Two of these carry the current of a 13 A UK plug, one for line and one for neutral. Heights are from the plug's face, positive into the plug.

- Outside section 6.35 x 4.0 mm, 17.7 long, tapered tip, to BS 1363-1.
- Insulation moulded on later covers the root. It must lie flush with the 6.35 x 4.0 section, be at least 0.6 thick, end no more than 9.5 from the face, and run 3.5 into the plug's rigid base.
- The base's boss ends at 5.5. Beyond it the pin connects to a flat strip, 0.8 thick, with a 2.2 mm hole.
- That joint carries 13 A continuously, without solder and without plastic in its clamping path.
- No more than 2 mm may stand above the strip.
- Needed: 200,000 a year.

The insulation takes its room out of the metal. With 0.6 mm on each flat, 2.8 mm of the 4 remain, so the neck is a 5 mm round with two flats 2.8 apart; at its sides the wall is just under 0.7. It still has 13.2 mm² of brass, or 1.0 A/mm². The flats also keep the pin from turning in its insulation.

The neck starts 9.3 mm from the face, inside the 9.5 limit, and leaves 8.4 mm of bare blade for the wall socket's contact.

C260 brass is cold headed from 6 mm wire and the tip milled. The neck runs on to a shoulder at 5.7, 0.2 clear of the boss. A 2.1 mm tail passes the strip and is riveted to a head 3.6 x 0.9 mm, so the strip is held metal to metal.

The model, in OpenSCAD:

```openscad
// Power pin.

$fn = 96;

PIN_T = 4;
POWER_W = 6.35;
POWER_L = 17.7;
SLEEVE_L = 9.3;
TIP_L = 1.6;  // BS 1363-1
TIP_ANGLE = 30;
NECK_D = 5;  // a power pin's neck is round with two flats
NECK_T = 2.8;
STAND_OFF = 0.2;
TAIL_D = 2.1;
HEAD_D = 3.6;
HEAD_H = 0.9;
BOSS_Z = 5.5;
LUG_T = 0.8;
PIN_SHOULDER = BOSS_Z + STAND_OFF;

eps = 0.01;

module power_neck() {
    translate([0, 0, -SLEEVE_L - eps])
        linear_extrude(SLEEVE_L + PIN_SHOULDER + eps)
            intersection() {
                circle(d = NECK_D);
                square([NECK_D + 1, NECK_T], center = true);
            }
}

// A solid pin with its chamfered tip; its neck (the child) passes the base,
// so the riveted tail clamps a lug metal to metal.
module pin(width, length) {
    inset = TIP_L * tan(TIP_ANGLE);

    // blade and tip
    translate([0, 0, TIP_L - length])
        hull() {
            linear_extrude(length - TIP_L - SLEEVE_L)
                square([width, PIN_T], center = true);
            mirror([0, 0, 1])
                linear_extrude(TIP_L, scale = [1 - 2 * inset / width, 1 - 2 * inset / PIN_T])
                    square([width, PIN_T], center = true);
        }

    children();

    // tail
    translate([0, 0, PIN_SHOULDER - eps])
        cylinder(d = TAIL_D, h = LUG_T + 2 * eps);

    // head
    translate([0, 0, PIN_SHOULDER + LUG_T])
        cylinder(d = HEAD_D, h = HEAD_H);
}

pin(POWER_W, POWER_L) power_neck();
```
